Fixed half of a drone arm's fold-down joint. Datum: the tube axis at the joint face.

- Inboard: a carbon tube, 25 mm outside, ends 4 mm from the face. A 4.5 mm lead sleeve passes through.
- Pivot: 4 mm, crosswise, 24 mm below the datum. The folding half's knuckle is 11.5 mm wide over its bushes and wants 0.4 mm play. An 8 mm sleeve slides in from one side to brake it.
- At 90° down, the knuckle's heel, 7.5 mm from the pivot, must stop on your part.
- Lock: a tongue 9.9 mm wide reaches 10.5 mm inboard on top. Its underside is 15.5 mm up, and its lower edges have 2 mm chamfers. A hand screw with a 7 mm body and M4 end crosses it, 6 mm inboard and 20.5 mm up.

Rotor thrust is 22 N, 298 mm outboard. A 3 g landing opens the joint with 2.2 N m. Outdoors, 480 a year.

Thrust closes the joint because the pivot is below the tube. The arm's own weight opens it, most of all in a landing, and then the lock screw, 44.5 mm above the pivot, takes 2.2 / 0.0445 = 49 N. Milled 6061 carries that easily and holds the bores in line.

The body is a 28 mm sleeve, 33 mm long, with a fork below and another above. The lower slot is 11.9 mm wide, which gives the knuckle its 0.4 mm, and its mouth is flared for entry. Its floor lies 7.5 mm behind the pivot and is the 90° stop. One cheek has a 4 mm hole, the other an 8 mm one for the braking sleeve.

The upper slot is 10.2 mm wide and clears the tongue's tip by 1 mm. Its cheeks are 4.9 mm thick, one bored 7 mm and the other threaded M4.

The tube enters a 25.1 mm bore and stops on a shoulder around a 21 mm way for the leads. A sawn slit and an M3 screw in the lower rib pinch it.

CAD program (FreeCAD, mm):

```python
"""Inner fold socket. The fixed half of a fold: a fork below for the pivot, a fork above for the lock."""

import FreeCAD as App
import Part
from FreeCAD import Vector
from math import copysign, sqrt

ARM_D = 25
TUBE_PLAY, LEAD_IN = 0.1, 0.5  # of a seat over its carbon tube, and the chamfer at its mouth
M3_CLEAR = 3.4
SOCKET_D, SOCKET_L, SOCKET_FLOOR, SOCKET_WAY, BLEND = 28, 33, 4, 21, 3.2
PIVOT_Z = -24
PIVOT_D = 4
PIVOT_W = 17
PIVOT_PLAY = 0.03
FRICTION_T = 0.8
THRUST_D = 8
FORK_W, FORK_L, FORK_R, FORK_PLAY, FORK_FLARE, SLOT_W, SLOT_Z, SLOT_R = 20, 16, 7, 0.4, 0.8, 10.2, 15, 2.6
TONGUE_W = 9.9
HEEL = 7.5
KEEL_Z = -23.5
NOTCH_Z = -16.5
NOTCH_W = 7
FLANGE_Y = TONGUE_W / 2 + FRICTION_T
CHEEKS = -FLANGE_Y, FLANGE_Y + FORK_PLAY
LOCK_X = -6
LOCK_Z = 20.5
LOCK_TOP = 25.5
LOCK_FLOOR = -11.5
LOCK_D = 7
PINCH_X, PINCH_Z, SLIT_W, SAW_D, SAW_X = 27.5, -19, 1, 44, 39
X, Y, Z = Vector(1, 0, 0), Vector(0, 1, 0), Vector(0, 0, 1)


def rod(d, start, way, length):
    """A round boss, or a hole, from a point along a direction."""
    return Part.makeCylinder(d / 2, length, Vector(start), way)


def mouth(d, start, way, size=LEAD_IN):
    """The lead-in of a bore that starts at a point and runs along a direction."""
    return Part.makeCone(d / 2 + size, d / 2 - size, 2 * size, Vector(start), way)


def prism(points, way):
    """A polygon extruded along a vector."""
    return Part.Face(Part.makePolygon(points + points[:1])).extrude(way)


def socket_section(x, top, below):
    """The sleeve across the arm at x, with a rib above and one below, each as (width, height)."""
    r = SOCKET_D / 2
    edges, feet = [], []
    for width, z in filter(None, (top, below)):
        # centre of the blend between the round body and the side of the rib
        blend_y = width / 2 + BLEND
        blend_z = copysign(sqrt((r + BLEND) ** 2 - blend_y ** 2), z)
        roots = []
        for side in (-1, 1):
            centre = Vector(x, side * blend_y, blend_z)
            foot = Vector(x, side * blend_y * r / (r + BLEND), blend_z * r / (r + BLEND))
            root = Vector(x, side * width / 2, blend_z)
            way = (foot + root) * 0.5 - centre
            way.normalize()
            edges.append(Part.Arc(foot, centre + way * BLEND, root).toShape())
            feet.append(foot)
            roots.append(root)
        edges += Part.makePolygon([roots[0], Vector(x, -width / 2, z), Vector(x, width / 2, z), roots[1]]).Edges
    if top:
        edges.append(Part.Arc(feet[0], Vector(x, -r, 0), feet[2]).toShape())
        edges.append(Part.Arc(feet[1], Vector(x, r, 0), feet[3]).toShape())
    else:
        edges.append(Part.Arc(feet[0], Vector(x, 0, r), feet[1]).toShape())
    return Part.Face(Part.Wire(Part.sortEdges(edges)[0]))


def tube_grip(side, rib):
    """Bore, cable way, notch, saw slit and pinch screw of a socket that points to that side."""
    notch_x = side * (FORK_L + NOTCH_W / 2)
    r = NOTCH_W / 2
    a = Vector(notch_x - r, -rib, NOTCH_Z - r)
    b = Vector(notch_x - r, -rib, NOTCH_Z - SOCKET_L)
    c = Vector(notch_x + r, -rib, NOTCH_Z - SOCKET_L)
    d = Vector(notch_x + r, -rib, NOTCH_Z - r)
    arc = Part.Arc(d, Vector(notch_x, -rib, NOTCH_Z), a).toShape()
    notch = Part.Face(Part.Wire([*Part.makePolygon([a, b, c, d]).Edges, arc]))
    return [
        rod(ARM_D + TUBE_PLAY, (side * SOCKET_FLOOR, 0, 0), X * side, SOCKET_L),
        rod(SOCKET_WAY, (0, 0, 0), X * side, SOCKET_L),
        mouth(ARM_D + TUBE_PLAY, (side * SOCKET_L, 0, 0), X * -side),
        notch.extrude(Y * (2 * rib)),
        rod(SAW_D, (side * SAW_X, -SLIT_W / 2, PINCH_Z + 1), Y, SLIT_W),
        rod(M3_CLEAR, (side * PINCH_X, 0, PINCH_Z), Y, rib / 2),
        rod(3, (side * PINCH_X, 0, PINCH_Z), Y * -1, rib / 2),
    ]


bottom = PIVOT_Z - FORK_R
sleeve = socket_section(-SOCKET_L, None, (SLOT_W, KEEL_Z)).extrude(X * (SOCKET_L - FORK_L))
fork = socket_section(-FORK_L, (FORK_W, LOCK_TOP), (PIVOT_W, bottom)).extrude(X * FORK_L)
socket = sleeve.fuse(fork).removeSplitter()
socket = socket.fuse(rod(2 * FORK_R, (0, -PIVOT_W / 2, PIVOT_Z), Y, PIVOT_W)).removeSplitter()

cuts = []
for corner in (
    [(-FORK_L, KEEL_Z - 2), (-FORK_L, bottom), (-FORK_L + 5, bottom)],
    [(-FORK_L, LOCK_TOP), (-FORK_L, LOCK_TOP - 2), (-FORK_L + 2, LOCK_TOP)],
):
    cuts.append(prism([Vector(x, -FORK_W, z) for x, z in corner], Y * (2 * FORK_W)))

for (y0, y1), floor, way in ((CHEEKS, -HEEL, -1), ((-SLOT_W / 2, SLOT_W / 2), LOCK_FLOOR, 1)):
    slot = Part.makeBox(SOCKET_L, y1 - y0, 24, Vector(floor, y0, way * (SLOT_Z + 12) - 12))
    cuts.append(slot.makeFillet(SLOT_R, [e for e in slot.Edges if e.BoundBox.XLength > SOCKET_L / 2]))

flare = [
    Vector(FORK_R - FORK_FLARE, CHEEKS[0], bottom),
    Vector(FORK_R + FORK_FLARE, CHEEKS[0] - 2 * FORK_FLARE, bottom),
    Vector(FORK_R + FORK_FLARE, CHEEKS[1] + 2 * FORK_FLARE, bottom),
    Vector(FORK_R - FORK_FLARE, CHEEKS[1], bottom),
]
cuts.append(prism(flare, Z * (2 * FORK_R)))

cuts += tube_grip(-1, SLOT_W)
for d, way in ((PIVOT_D + PIVOT_PLAY, Y * -1), (THRUST_D + PIVOT_PLAY, Y)):
    cuts.append(rod(d, (0, 0, PIVOT_Z), way, FORK_W))
    cuts.append(mouth(d, Z * PIVOT_Z + way * (PIVOT_W / 2), way * -1, 0.3))
cuts.append(rod(LOCK_D, (LOCK_X, 0, LOCK_Z), Y, FORK_W))
cuts.append(mouth(LOCK_D, (LOCK_X, FORK_W / 2, LOCK_Z), Y * -1, 0.3))
cuts.append(rod(4, (LOCK_X, 0, LOCK_Z), Y * -1, FORK_W))

for tool in cuts:
    socket = socket.cut(tool)

result = socket.removeSplitter()
Part.show(result)
```
